Along each edge of a vehicle's lifting deck lie two load pads with a bare stretch of steel between them. This part covers that stretch, so that the deck's edge has no 5 mm step to catch a shoe or a dolly.

Measured from the centre line (x) and the drive axle (y, forward positive):

- Pads end at y 18 and y −441; they and the deck's cover are 2.5 mm thick. A rubber facing on the pads adds another 2.5 mm and carries the dolly.
- The cover's edge is at x 244, the deck's outer edge at x 320.5.
- M4 threads at x 268 and 302, each at y −420, −215 and −5; the other side is a mirror image.
- The dolly rests 5 mm above the deck. Nothing here, screw heads included, may reach that height.
- It carries no load, only an occasional foot.
- Oily dust, and 200 pieces a year for both sides together.

A cover strip that carries nothing can be plain sheet. It is laser cut from 5052 aluminium, 2.5 mm thick, so it lies level with the cover and the pads' metal. The pads' rubber still stands 2.5 mm higher, since it alone may touch the dolly. A button-head M4 screw adds 2.2 mm, which makes 4.7 mm and stays below the dolly. It stays uncoated, because feet would scratch paint.

It measures 64 × 457 mm. That leaves 1 mm to each pad and keeps the strip 3.5 mm inside the deck's outer edge. Its corners are rounded by 2 mm.

Six 4.5 mm holes match the threads. Across the strip they lie evenly about its middle, so the same piece fits the left and the right side.

The part in build123d (millimetres):

```python
"""Middle strip. Its y starts at the drive axle and its z at the deck's top; x 0 lies 286 mm from the centre line on the right side, 284 mm on the left."""

import math
from build123d import *

CUT = Mode.SUBTRACT
CLEAR = {3: 3.4, 4: 4.5, 5: 5.5, 6: 6.6, 8: 9}


def grid(us, vs):
    return [(u, v) for u in us for v in vs]


NOSE = 372
PAD_T = 2.5
PAD_W = 64
PAD_ROWS = {"front pad": (18, 250, (45, 202, 241)), "middle strip": (-440, 17, (-420, -215, -5)), "rear pad": (-700, -441, (-455, -570, -680)), "rear strip": (-808, -701, (-788,))}
PAD_HOLES = {name: grid((-18, 16), rows) for name, (_, _, rows) in PAD_ROWS.items()}


def outline(points):
    """A face through corners (u, v); a third number rounds that corner."""
    corners, edges = [], []
    for before, here, after in zip([points[-1], *points], points, [*points[1:], points[0]]):
        p = Vector(here[:2])
        if len(here) < 3:
            corners.append([p])
            continue
        a, b = (Vector(before[:2]) - p).normalized(), (Vector(after[:2]) - p).normalized()
        half = math.radians(a.get_angle(b)) / 2
        reach = here[2] / math.tan(half)
        corners.append([p + a * reach, p + (a + b).normalized() * (here[2] / math.sin(half) - here[2]), p + b * reach])
    for corner, after in zip(corners, [*corners[1:], corners[0]]):
        if len(corner) == 3:
            edges.append(Edge.make_three_point_arc(*corner))
        if (corner[-1] - after[0]).length > 1e-6:
            edges.append(Edge.make_line(corner[-1], after[0]))
    return Face(Wire(edges))


def shape(points, mode=Mode.ADD):
    add(outline(points), mode=mode)


def area(us, vs, r=0, mode=Mode.ADD):
    shape([(u, v, r)[:3 if r else 2] for u, v in ((us[0], vs[0]), (us[1], vs[0]), (us[1], vs[1]), (us[0], vs[1]))], mode)


def holes(points, d):
    with Locations(*points):
        Circle(d / 2, mode=CUT)


name = "middle strip"
t = PAD_T
hole = CLEAR[4]
end = NOSE

start, front, _ = PAD_ROWS[name]
with BuildPart() as p:
    with BuildSketch():
        area((-PAD_W / 2 - 1, PAD_W / 2 - 1), (start, min(front, end)), 2)
        holes([(u, v) for u, v in PAD_HOLES[name] if v < end], hole)
    extrude(amount=t)

result = p.part
```
